Two diagonally opposite arms of a spraying quadcopter need this boom, 4,000 a year; branches will break some, so replacement must be cheap. Distances run from the arm's root. A hinge sleeve with a 50.2 mm bore holds it from 14 to 90 mm, with glue and an upright M5 bolt at 74 mm, for which the sleeve has a 5.5 mm hole. The motor's axis is at 780 mm and lifts 300 N; its clamp grips 50 mm and is keyed by M4 screws from both sides at 770 and 785 mm. A lamp housing is screwed on from both sides at 823 mm, and its inner wall meets the boom's end at 830 mm. Leads leave upward at 608 mm through a 20 mm seal, and on the rear arm a hose downward at 764 mm through a 16 mm bush. Everything beyond the sleeve is turned 5° about the boom toward the hinge pin. Inside, loose coils of cable need 42 mm.

The clamp fixes 50 mm outside and the coils need 42 mm inside, which leaves up to 4 mm of wall. With 2 mm the section modulus is 3,480 mm³, or about 2,970 mm³ through the bolt holes. Lift gives 300 × (780 − 74) = 212 N m there, so 71 MPa, against some 276 MPa at yield. At the motor's axis it bends up about 5.5 mm.

Carbon would weigh 0.38 kg where this weighs 0.66, but cheap replacement matters more here. Drawn 6061 tube is a stock size: it is sawn to 816 mm, drilled and anodised. It is glued into the sleeve, though, so a broken boom costs a sleeve as well unless heat frees it.

The holes do the positioning, all but the last degree of tilt. Those for motor, leads, hose and lamp are drilled 5° round from the bolt hole. But the M5 bolt's 5.5 mm holes in boom and sleeve let the tilt stray about 1.1° either way, and the motor clamp's M4 screws in their 4.2 mm holes another 0.2°. So a jig must hold sleeve and motor clamp at 5° to each other while the clamp is tightened and the glue sets. The 20 mm hole for the leads lies far out, where the moment has fallen to 52 N m.

CAD program (build123d, mm):

```python
"""Arm tube A."""

import math
from collections import namedtuple
from build123d import *

ARM_LENGTH = 780  # root to motor axis
ROTOR_TILT = 5  # about the arm, toward the hinge pin, which lies on the +y side
CROSS_BOLT_U = 74
TUBE_D, TUBE_T, TUBE_START, TUBE_PAST = 50, 2, 14, 50
MOUNT_KEY_U = (-10, 5)
HOSE_U, HOSE_WAY = -16.2, 16
ESC_PORT_U = -172
ESC_PORT_D = 20
LIGHT_SCREW_U = 43
PITCH = {2.5: 0.45, 3: 0.5, 4: 0.7, 5: 0.8, 6: 1.0, 8: 1.25}
CLEAR = {2.5: 2.9, 3: 3.4, 4: 4.5, 5: 5.5, 6: 6.6}
UP, DOWN = (0, 0, 1), (0, 0, -1)
SIDES = (1, -1)
Bore = namedtuple("Bore", "at along d depth tap ream blind lead", defaults=(False, False, False, 0))  # tap: True, or a fine pitch; lead: its chamfer


def tan(a):
    return math.tan(math.radians(a))


def facing(point, axis):
    return Plane(origin=point, z_dir=axis).location


def outline(points, radius=0):
    """A polygon; a third number on a point rounds that corner."""
    clockwise = sum(a[0] * b[1] - a[1] * b[0] for a, b in zip(points, [*points[1:], points[0]])) < 0
    with BuildSketch() as sketch:
        Polygon(*[p[:2] for p in (points[::-1] if clockwise else points)], align=None)
        for p in points:
            if r := (p[2] if len(p) > 2 else radius):
                fillet(sketch.vertices().sort_by_distance((p[0], p[1], 0))[0], r)
    return sketch.sketch


def turn(profile, mode=Mode.ADD, at=Location()):
    """Revolves (radius, height) corners about z."""
    with BuildPart() as body:
        revolve(Plane.XZ * outline(profile), Axis.Z)
    add(at * body.part, mode=mode)


def post(point, way, d, length, draft=0, mode=Mode.ADD):
    """A round boss or hole from a point; it narrows by its draft."""
    plane = Plane(origin=point, z_dir=way)
    add(Solid.make_cone(d / 2, d / 2 - length * tan(draft), length, plane) if draft else Solid.make_cylinder(d / 2, length, plane), mode=mode)


def pitch_of(hole):
    return PITCH[hole.d] if hole.tap is True else hole.tap


def drill_depth(hole):
    """A blind tapped hole is drilled three pitches deeper than its thread."""
    return hole.depth + 3 * pitch_of(hole) * hole.blind


def drill(holes):
    cuts = []
    for hole in holes:
        r, core, depth = hole.d / 2, (hole.d - pitch_of(hole)) / 2, drill_depth(hole)
        mouth = [(r + hole.lead, 0), (r, hole.lead)] if hole.lead else [(r, 0)]
        end = [(core, hole.depth), (core, depth), (0, depth + core / tan(59))] if hole.blind else [(0, hole.depth)]
        with BuildPart() as cut:
            turn([(0, 0), *mouth, (r, hole.depth), *end], at=facing(hole.at, hole.along))
        cuts.append(cut.part)
    if cuts:
        add(cuts, mode=Mode.SUBTRACT)


def tube_holes(hand):
    tip, r = Pos(ARM_LENGTH, 0, 0) * Rot(-hand * ROTOR_TILT, 0, 0), TUBE_D / 2
    holes = [Bore((CROSS_BOLT_U, 0, r), DOWN, CLEAR[5], TUBE_D)]
    places = [(ESC_PORT_U, UP, ESC_PORT_D), (HOSE_U, DOWN, HOSE_WAY)]
    places += [(u, (0, s, 0), d) for u, d in [*((u, 4.2) for u in MOUNT_KEY_U), (LIGHT_SCREW_U, 2.4)] for s in SIDES]
    for u, way, d in places:
        frame = tip * facing(Vector(u, 0, 0) + Vector(way) * r, way)
        holes.append(Bore(tuple(frame.position), tuple(-frame.z_axis.direction), d, TUBE_T + 3))
    return holes


hand = 1

length = ARM_LENGTH + TUBE_PAST - TUBE_START
with BuildPart() as tube:
    post((TUBE_START, 0, 0), (1, 0, 0), TUBE_D, length)
    post((TUBE_START, 0, 0), (1, 0, 0), TUBE_D - 2 * TUBE_T, length, mode=Mode.SUBTRACT)
    drill(tube_holes(hand))

result = tube.part
```
